This is the front panel of a robot that people walk up to. It holds the display. Datum: middle plane, front face, and the shoulder plate below, which is 815 mm above ground. The panel starts at the shoulder and ends on top, 315 mm up and 290 mm back, where the roof continues. Side walls, 1.5 mm thick with outer faces 195 mm out, cover its edges.

The display has a 300 x 246 mm bezel, a case 262 x 212 x 40 mm behind it, and M4 threads at 282 x 180 mm in the bezel's back. Readers stand about 1 m away with their eyes at 1.6 m.

A face terminal's foot lies on top from 121 mm back. Its M4 threads are 39 and 87 mm to the robot's left (a reader's right), 153 and 209 mm back, and its M12 cable gland is 63 mm left, 240 mm back. It may be pushed with 100 N. Rain falls on all of it.

A reader 1 m off looks down at the display by about 30 degrees, so I lean the face back 27.5 degrees. It starts 90 mm above the shoulder and rises 225 mm, which makes the slope 254 mm long. The 246 mm bezel then lies flat with nearly 4 mm at each end, clear of both bends. The upper bend comes 117 mm back, just ahead of the terminal's foot.

Upright, slope and top are one piece of 1.5 mm DC01, cut by laser and bent twice, so no seam runs along either bend. It is 387 mm wide to fit between the side walls. It is painted after it is welded in, because bare DC01 rusts in the rain.

The opening is 264 x 214 mm, 1 mm clear of the display's case all round. Four 4.5 mm holes take screws from behind, so nobody can undo the display from outside. The top has four 4.5 mm holes for the terminal, spread 48 x 56 mm to share a push, and a 12.2 mm hole for the gland.

Under a foot laid dry on the top, rain would creep in and drip through its four 4.5 mm holes into the robot. So I have the foot bedded in neutral-cure silicone, on the finished paint, and screwed down until the silicone shows all round. Thread locker on the four screws closes their threads, which are open on top.

The part in OpenSCAD (millimetres):

```openscad
// Console, drawn in its place on the robot: z counts from the ground, the front face lies at y = -530 and the shoulder at z = 815; +y runs back and +x to the robot's left.

$fn = 96;

SKIN = 1.5;
SKIN_R = 2;
SKIRT_TOP = [195, 530];
SHOULDER_Z = 815;
CAB_X = SKIRT_TOP[0];
CAB_FRONT = -SKIRT_TOP[1];
CAB_SEAM = -240;
KNEE_Z = 905;
ROOF_Z = 1130;
SCREEN_LEAN = 27.5;
BROW_Y = CAB_FRONT + (ROOF_Z - KNEE_Z) * tan(SCREEN_LEAN);
SCREEN_CASE = [262, 212];
SCREEN_SCREWS = [282, 180];
TERMINAL_X = 63;
TERMINAL_HEEL_Y = -409;
TERMINAL_FOOT_SCREWS = [for (x = [-24, 24], y = [32, 88]) [x, y]];  // the foot is bedded in silicone, which isn't drawn
TERMINAL_PORT = [TERMINAL_X, -290];
GLAND_HOLE = 12.2;
CLEAR_M4 = 4.5;
SIDES = [1, -1];
eps = 0.01;
RUNOUT = 10;  // the bent sheet runs on this far before its ends are cut square


// The space under the console's outer face, in (y, z)
module console_outline() {
    polygon([
        [CAB_SEAM + RUNOUT, ROOF_Z],
        [BROW_Y, ROOF_Z],
        [CAB_FRONT, KNEE_Z],
        [CAB_FRONT, SHOULDER_Z - RUNOUT],
        [CAB_SEAM + RUNOUT, SHOULDER_Z - RUNOUT]
    ]);
}

// The section of the bent sheet, with inside radius SKIN_R
module strip() {
    intersection() {
        difference() {
            offset(r = SKIN_R + SKIN) offset(delta = -SKIN_R - SKIN) console_outline();
            offset(r = SKIN_R) offset(delta = -SKIN_R - SKIN) console_outline();
        }
        translate([CAB_FRONT - RUNOUT, SHOULDER_Z])
            square([CAB_SEAM - CAB_FRONT + RUNOUT, ROOF_Z - SHOULDER_Z + RUNOUT]);
    }
}

// Cuts through a sheet whose outer face lies at z = 0
module through() {
    translate([0, 0, -SKIN - eps])
        linear_extrude(height = SKIN + 2 * eps)
            children();
}

module screen_cutout() {
    offset(r = 3)
        square([SCREEN_CASE[0] + 2 - 6, SCREEN_CASE[1] + 2 - 6], center = true);
    for (i = SIDES, j = SIDES)
        translate([i * SCREEN_SCREWS[0] / 2, j * SCREEN_SCREWS[1] / 2])
            circle(d = CLEAR_M4);
}

module roof_holes() {
    for (p = TERMINAL_FOOT_SCREWS)
        translate([TERMINAL_X + p[0], TERMINAL_HEEL_Y + p[1]])
            circle(d = CLEAR_M4);
    translate(TERMINAL_PORT)
        circle(d = GLAND_HOLE);
}

module panel() {
    difference() {
        rotate([90, 0, 90])
            linear_extrude(height = 2 * (CAB_X - SKIN), center = true)
                strip();
        translate([0, (CAB_FRONT + BROW_Y) / 2, (KNEE_Z + ROOF_Z) / 2])
            rotate([90 - SCREEN_LEAN, 0, 0])
                through() screen_cutout();
        translate([0, 0, ROOF_Z])
            through() roof_holes();
    }
}

panel();
```
